- Ends the free length of six guitar strings at the bridge and sets their height.
- Datum: the guitar's top, under the middle of the bridge's slot.
- The slot is 2.48 mm wide, with a straight part of 76 mm. Its floor is 3 mm above the top and its mouth 7.5 mm.
- String undersides: 12 mm above the top at 28.5 mm to the bass side, 10.2 mm at 28.5 mm to the treble side, and in line between.
- Strings come up from holes 4 mm above the top and 12 mm behind the slot's middle, then run almost level to the neck. Each pulls with up to 75 N.
- It stays in place with the strings off, and comes out by hand for adjusting.
- 24 a year.

Strings bear on a narrow line, so the piece must be hard and smooth. Phenolic laminate polishes well and can be sanded at the foot to lower the strings.

It is 2.5 mm thick, 0.02 mm more than the slot: a push fit that holds without glue. Chamfers of 0.3 mm on the foot start it into the slot.

The top is half round, with a radius of 1.25 mm. Strings bend over it by up to about 37 degrees without a sharp corner. Along its 76 mm length the crown falls from 12.3 to 9.9 mm above the top, which gives the two string heights asked for.

At the bend each string pushes the saddle forwards with at most 75 x (1 - cos 37°) = 15 N. Six of them, 4.8 mm above the slot's mouth, give 90 x 4.8 / 79 = 5.5 MPa, which is little for this laminate.

The model, in CadQuery:

```python
"""Saddle."""

import cadquery as cq

SADDLE_L = 76
SADDLE_T = 2.5
SADDLE_FLOOR = 3
SADDLE_BASS = 12
SADDLE_TREBLE = 10.2
SADDLE_LEAD = 0.3
BRIDGE_SPAN = 57


def saddle_top(x):
    return (SADDLE_BASS + SADDLE_TREBLE) / 2 + (SADDLE_TREBLE - SADDLE_BASS) * x / BRIDGE_SPAN


profile = (
    cq.Workplane("YZ", origin=(-SADDLE_L / 2, 0, saddle_top(-SADDLE_L / 2) - SADDLE_BASS))
    .slot2D(2 * SADDLE_BASS, SADDLE_T, 90)
    .val()
)
slope = cq.Vector(SADDLE_L, 0, saddle_top(SADDLE_L) - saddle_top(0))
blank = cq.Solid.extrudeLinear(cq.Face.makeFromWires(profile), slope)

below_floor = (
    cq.Workplane("XY", origin=(0, 0, SADDLE_FLOOR))
    .rect(2 * SADDLE_L, 4 * SADDLE_T)
    .extrude(-2 * SADDLE_BASS)
)

result = (
    cq.Workplane(obj=blank)
    .cut(below_floor)
    .faces("<Z")
    .edges("|X")
    .chamfer(SADDLE_LEAD)
)
```
